The lid closes the canister well of a pool robot. Coordinates: x from the middle, y rearward from the front axle, z up from the floor.

- Body: its shoulder rises from z 198 at y 15 to 223 at y 85 and 244 at y 300. The front tyres start at x 172. Leave the finger recess clear, y -78 to -25 within x ±104.
- Well: half width 140 in front, 109 at y 324, with a raised rim 2.1 to 3.2 mm thick, whose outside stands 2.7 to 3.2 mm out from these widths. The pump mustn't draw water over it.
- Two hinge arms at x ±88.5 turn about y 335, z 221. Their flat tops lie at z 255, y 258 to 295, with a 3.5 mm screw at y 272 and a 2.2 mm hole for a peg at y 263.
- Catch: 3.6 mm pivots at y 9, z 231, x ±44 to 48; its thumb pad, 42 × 15, rises to z 247. Pressed, it turns by 13°, and a 5.6 mm spring at x -34, y 16 returns it. Its web, x ±43.6, hangs behind the well's front wall down to z 213.
- Canister: top at z 231.8 at x ±100, y 27. Upside down it pushes with 26 N.

The open lid takes a 10 N shove at its front edge. Trapped air must escape. Sun and chlorine; 30,000 a year.

This is a large visible shell in the sun, so I mould it in ASA, 2.8 mm thick. Its domed sides and raised centre panel stiffen it. Two horns in front leave the finger recess free.

Underneath, a rib follows the outside of the well's rim with 0.7 mm of play. Water would have to go up and over, so the pump draws little there. At the catch, within x ±44, the rib steps back over the pivots, and the catch's web closes the gap below it. Two small pads stop 0.4 mm above the canister and hold it down, 13 N each.

The shove wants to tear the lid off its arms. Each arm therefore bears on two pads 26 mm apart, with the screw between them. Half of 10 N, 357 mm from the rear pad, makes about 105 N at a screw 17 mm from it, which its 10 mm of thread can hold.

The catch's pivots lie in half-round saddles, open downward and closed by separate caps. With the arms screwed on as well, everything draws in one direction. Two 4 × 8 mm slots near the crown let air out.

CAD program (CadQuery, mm):

```python
"""Lid."""

import math
import cadquery as cq

DRAFT = 0.8
LEAST = 0.55
SIDES = (1, -1)
PILOT = {2.9: 2.3, 3.5: 2.8, 4.2: 3.3}  # holes for thread-forming screws


def tan(angle):
    return math.tan(math.radians(angle))


WELL = [(136.5, 8, 6), (136.5, 24), (140, 27), (140, 57), (135, 62), (131, 170, 900), (109, 324, 12), (0, 330, 900)]
RIM = [(-20, 224), (22, 224), (26, 227), (57, 231), (66, 236, 20), (160, 251, 500), (350, 251)]
VENT = (4, 8)
LID_VENTS = [(12, 323)]
LID = [
    (-68, 100, 186, 70, 191, 36, 192, 198),
    (-58, 121, 194, 86, 202, 40, 204, 210),
    (-42, 141, 199, 100, 212, 44, 216, 223),
    (-15, 157, 205, 109, 226, 47, 231, 238),
    (25, 162, 216, 111, 242, 49, 246, 253),
    (75, 162, 230, 109, 254, 52, 257, 264),
    (135, 158, 240, 106, 263, 56, 264, 271),
    (210, 149, 247, 101, 268, 60, 268, 275),
    (280, 139, 252, 97, 269, 65, 268, 275),
    (325, 131, 253, 93, 265, 67, 264, 271),
    (345, 122, 247, 88, 256, 66, 255, 261),
    (356, 108, 236, 80, 243, 62, 242, 248),
]
LID_WALL = 2.8
LID_FOOT = 176
LID_STEP = 4.2
LID_PADS, HORN_RIB = [(80, 132), (102, 131)], (118, -52)
LID_EDGE = [(-120, 194), (-40, 194, 200), (54, 212, 5), (70, 226, 10), (150, 238, 500), (290, 250, 300), (420, 250)]
LID_NOTCH = [(112, -90), (99, -7, 18), (40, -5, 30), (24, -12.5, 20)]
LID_RIB = (3.85, 5.1)  # its faces, out from the well: it goes round the rim with 0.7 of play
HOLD_DOWN = (100, 24, 232.2)  # pads that keep the canister on its seat
LID_RIB_EDGE = [(-20, 214), (56, 214), (70, 229), (140, 240), (290, 247.5), (420, 247.5)]
HINGE_X = 88.5
ARM_PAD = 255
ARM_SCREW_Y = 272
ARM_PEG_Y = 263
ARM_HEEL_Y = 289
CATCH_AT, CATCH_TURN, CATCH_PLATE, TRUNNION_D, SADDLE_X = (9, 231), 13, 3, 3.6, 44
CATCH_SPRING = (-34, 16)
CATCH_SPRING_SEAT = 243
PIVOT_SCREW = (53, CATCH_AT[0])
THUMB = [(21, -9, 3), (21, 6, 3)]


def both(half):
    """A whole outline from its +x half."""
    return [*half, *((-p[0], *p[1:]) for p in reversed(half) if p[0])]


def oblong(x0, x1, y0, y1, radius=0):
    return [(x0, y0, radius), (x1, y0, radius), (x1, y1, radius), (x0, y1, radius)]


def outline(points, z=0, plane="XY"):
    """A wire through corners (a, b), or (a, b, radius) where they are rounded."""
    corners = []
    for before, p, after in zip(points[-1:] + points[:-1], points, points[1:] + points[:1]):
        at, radius = cq.Vector(*p[:2]), p[2] if len(p) > 2 else 0
        if not radius:
            corners.append((at,))
            continue
        a, b = ((cq.Vector(*q[:2]) - at).normalized() for q in (before, after))
        half = math.acos(max(a.dot(b), -1)) / 2
        reach = radius / math.tan(half)
        corners.append((at + a * reach, at + (a + b).normalized() * (radius / math.sin(half) - radius), at + b * reach))
    start = corners[0][0]
    sketch = cq.Workplane(plane).workplane(offset=z).moveTo(start.x, start.y)
    for corner, after in zip(corners, corners[1:] + corners[:1]):
        if len(corner) > 1:
            sketch = sketch.threePointArc(corner[1], corner[2])
        sketch = sketch.lineTo(after[0].x, after[0].y)
    return sketch.wire()


def grown(points, by):
    """The same corners, set outward by so much."""
    ring = list(zip(points[-1:] + points[:-1], points, points[1:] + points[:1]))
    hand = math.copysign(1, sum(p[0] * q[1] - p[1] * q[0] for _, p, q in ring))
    moved = []
    for before, p, after in ring:
        a, b = (cq.Vector(q[1] - o[1], o[0] - q[0]).normalized() * hand for o, q in ((before, p), (p, after)))
        at = cq.Vector(*p[:2]) + (a + b) * (by / (1 + a.dot(b)))
        radius = p[2] if len(p) > 2 else 0
        moved.append((at.x, at.y, radius and max(radius + by * math.copysign(1, a.cross(b).z * hand), 0.3)))
    return moved


def prism(points, z0, z1, draft, grow=0):
    """An outline at z0, drawn to z1 with its sides leaning in by the draft."""
    start = outline(grown(points, grow), z0)
    end = outline(grown(points, grow - abs(z1 - z0) * tan(draft)), z1)
    return cq.Workplane(obj=cq.Solid.makeLoft([start.val(), end.val()], True))


def under(line, depth=-60):
    """All that lies below a line of the side view (y, z), drawn across the robot."""
    return outline([(line[0][0], depth), *line, (line[-1][0], depth)], -260, "YZ").extrude(520)


def peg(d, z0, z1, at=(0, 0), draft=0):
    """A round of diameter d at z0 that narrows toward z1 by the draft."""
    tip = d / 2 - abs(z1 - z0) * tan(draft)
    profile = cq.Workplane("XZ").polyline([(0, z0), (d / 2, z0), (tip, z1), (0, z1)]).close()
    return profile.revolve(360, (0, 0, 0), (0, 1, 0)).translate((*at, 0))


def pilot(screw, mouth, end, at=(0, 0)):
    """The cored hole for a thread-forming screw."""
    return peg(PILOT[screw], mouth, end, at, LEAST)


def inward(before, point, after, along):
    """The step from a point of a skin to the same point of a skin 1 mm inside it."""
    b = along.cross(after - point).normalized()
    a = b if before is None else along.cross(point - before).normalized()
    return (a + b) * (-1 / (1 + a.dot(b)))


def vents(places, z0, z1):
    return [prism(oblong(x - VENT[0] / 2, x + VENT[0] / 2, y - VENT[1] / 2, y + VENT[1] / 2, 1.8), z0, z1, -2) for x, y in both(places)]


def evenly(rows, count):
    """Rows at even steps, on curves through the given ones that never overshoot them."""
    runs = [0]
    for a, b in zip(rows, rows[1:]):
        runs.append(runs[-1] + math.dist((a[0], a[1], a[-1]), (b[0], b[1], b[-1])))
    rates = [[(v - u) / (s1 - s0) for u, v in zip(a, b)] for a, b, s0, s1 in zip(rows, rows[1:], runs, runs[1:])]
    slopes = [rates[0], *([2 * p * q / (p + q) if p * q > 0 else 0 for p, q in zip(a, b)] for a, b in zip(rates, rates[1:])), rates[-1]]
    out = []
    for i in range(count):
        s = runs[-1] * i / (count - 1)
        k = min(sum(run <= s for run in runs), len(rates)) - 1
        h = runs[k + 1] - runs[k]
        f = (s - runs[k]) / h
        out.append([(1 + 2 * f) * (1 - f) ** 2 * a + f * (1 - f) ** 2 * h * p + f * f * (3 - 2 * f) * b + f * f * (f - 1) * h * q for a, b, p, q in zip(rows[k], rows[k + 1], slopes[k], slopes[k + 1])])
    return out


def lid_form(t):
    """The lid's outside, t under its skin."""
    rows = []
    for y, half, skirt, crease_x, crease_z, panel_x, panel_z, top in evenly(LID, 22):
        run, rise = half - crease_x, crease_z - skirt
        points = [(half + (skirt - LID_FOOT) * tan(2), LID_FOOT), (half, skirt), (half - 0.3 * run, skirt + 0.58 * rise), (crease_x, crease_z), (panel_x + LID_STEP, panel_z), (panel_x, panel_z + LID_STEP), (0, top), (-panel_x, panel_z + LID_STEP)]
        rows.append([cq.Vector(x, y, z) for x, z in points])
    sections = []
    for i, row in enumerate(rows):
        right = []
        for k in range(7):
            step = inward(row[k - 1] if k else None, row[k], row[k + 1], rows[min(i + 1, len(rows) - 1)][k] - rows[max(i - 1, 0)][k])
            flat = cq.Vector(step.x, 0, step.z)
            right.append(row[k] + flat * (t * step.dot(step) / flat.dot(flat)))
        right[0], right[6] = cq.Vector(right[0].x, right[0].y, LID_FOOT - t), cq.Vector(0, right[6].y, right[6].z)
        p = right + [cq.Vector(-v.x, v.y, v.z) for v in right[-2::-1]]
        line, arc = cq.Edge.makeLine, lambda *three: cq.Edge.makeSpline(list(three), parameters=[0, 1, 2])
        sections.append(cq.Wire.assembleEdges([line(*p[0:2]), arc(*p[1:4]), line(*p[3:5]), line(*p[4:6]), arc(*p[5:8]), line(*p[7:9]), line(*p[8:10]), arc(*p[9:12]), line(*p[11:13]), line(p[12], p[0])]))
    return cq.Solid.makeLoft(sections)


def catch_top(y, turn):
    """The height of the catch's plate at y when it is pressed through so many degrees."""
    return CATCH_AT[1] + CATCH_PLATE / 2 / math.cos(math.radians(turn)) + (y - CATCH_AT[0]) * tan(turn)


hollow = lid_form(LID_WALL)


def under_lid(x, y):
    """The height of the lid's inner face."""
    upright = cq.Edge.makeLine(cq.Vector(x, y, 0), cq.Vector(x, y, 400))
    return max(v.Z for v in upright.intersect(hollow).Vertices())


BRACKET_TOP = 236

y, z = CATCH_AT
ribs = prism(both(WELL), 205, 280, -LEAST, LID_RIB[1])
for s in SIDES:
    ribs = ribs.union(prism(oblong(s * HINGE_X - 12, s * HINGE_X + 12, 330, 344.8), 235, 280, -LEAST))
ribs = ribs.cut(prism(both(WELL), 205, 280, LEAST, LID_RIB[0]))
for s in SIDES:
    ribs = ribs.cut(prism(oblong(s * HINGE_X - 10.6, s * HINGE_X + 10.6, 315, 343.5), 234, 280, LEAST))
ribs = ribs.cut(under(LID_RIB_EDGE)).cut(prism(oblong(-SADDLE_X - 0.4, SADDLE_X + 0.4, -10, 10), 260, 200, -LEAST))
# At the catch the rib steps back onto the line of the pivots, where the catch's web carries it on down
ribs = ribs.union(prism(oblong(-SADDLE_X - 1, SADDLE_X + 1, y - 0.6, y + 0.6), catch_top(y + 0.6, CATCH_TURN) + 0.3, 260, -LEAST))
for s in SIDES:
    # A tongue closes the hinge's notch
    ribs = ribs.union(prism(oblong(s * HINGE_X - 9.9, s * HINGE_X + 9.9, 343.5, 344.8), BRACKET_TOP + 1.6, 280, -LEAST))
    ribs = ribs.union(prism(oblong(s * HOLD_DOWN[0] - 0.9, s * HOLD_DOWN[0] + 0.9, HOLD_DOWN[1], HOLD_DOWN[1] + 3), HOLD_DOWN[2], 260, -1))
    # Rests on the front wall of the well, and a rib in the horn
    ribs = ribs.union(prism(oblong(s * 99.2, s * 100.8, 2, 11), RIM[0][1], 260, -LEAST))
    ribs = ribs.union(prism(oblong(s * HORN_RIB[0] - 0.7, s * HORN_RIB[0] + 0.7, HORN_RIB[1] - 6, HORN_RIB[1] + 3), 194.5, 220, -1))
    # Post for a hinge arm's screw, between two pads that turn the lid's leverage into a straight pull on it; a peg stands on the front pad
    ribs = ribs.union(peg(7.6, ARM_PAD, 280, (s * HINGE_X, ARM_SCREW_Y), -DRAFT))
    ribs = ribs.union(prism(oblong(s * HINGE_X - 0.8, s * HINGE_X + 0.8, ARM_PEG_Y, ARM_HEEL_Y), ARM_PAD, 280, -LEAST))
    for pad in (ARM_PEG_Y, ARM_HEEL_Y):
        ribs = ribs.union(prism(oblong(s * HINGE_X - 7, s * HINGE_X + 7, pad - 1.1, pad + 1.1), ARM_PAD, 280, -LEAST))
    ribs = ribs.union(peg(2, ARM_PAD + 1, ARM_PAD - 2.4, (s * HINGE_X, ARM_PEG_Y)))
    # Saddle and screw post for a pivot of the catch, and its rest
    ribs = ribs.union(prism(oblong(s * SADDLE_X, s * (SADDLE_X + 2.2), y - 5.5, y + 5), z, 260, -LEAST))
    ribs = ribs.union(peg(6.4, z, 260, (s * PIVOT_SCREW[0], PIVOT_SCREW[1]), -DRAFT))
    ribs = ribs.union(peg(2.4, catch_top(0, 0), 260, (s * 24.5, -4), -DRAFT))
trunnions = (
    cq.Workplane("YZ")
    .workplane(offset=-SADDLE_X - 4.5)
    .center(*CATCH_AT)
    .circle((TRUNNION_D + 0.3) / 2)
    .extrude(2 * SADDLE_X + 9)
)
ribs = (
    ribs.cut(trunnions)
    .union(prism(oblong(-CATCH_SPRING[0] - 3, -CATCH_SPRING[0] + 3, 16, 18), catch_top(18, CATCH_TURN), 260, -LEAST))
    .union(peg(6.6, CATCH_SPRING_SEAT, 260, CATCH_SPRING, -DRAFT))
    .union(peg(3.6, CATCH_SPRING_SEAT + 1, CATCH_SPRING_SEAT - 3, CATCH_SPRING, 5))
    .intersect(cq.Workplane(obj=lid_form(LID_WALL / 2)))
)

lid = cq.Workplane(obj=lid_form(0)).cut(cq.Workplane(obj=hollow)).cut(under(LID_EDGE)).union(ribs)
for at in both(LID_PADS):
    height = under_lid(*at)
    lid = lid.union(peg(5, height + 1, height - 0.7, at, 5))
lid = lid.cut(prism(both(LID_NOTCH), 180, 260, -2, -2))
lid = lid.cut(prism(both(THUMB), catch_top(0, 0) + 0.5, 260, -1, 0.9))
for vent in vents(LID_VENTS, 262, 280):
    lid = lid.cut(vent)
for s in SIDES:
    lid = lid.cut(pilot(3.5, ARM_PAD, ARM_PAD + 11.5, (s * HINGE_X, ARM_SCREW_Y)))
    lid = lid.cut(pilot(2.9, z, z + 8, (s * PIVOT_SCREW[0], PIVOT_SCREW[1])))

result = lid
```
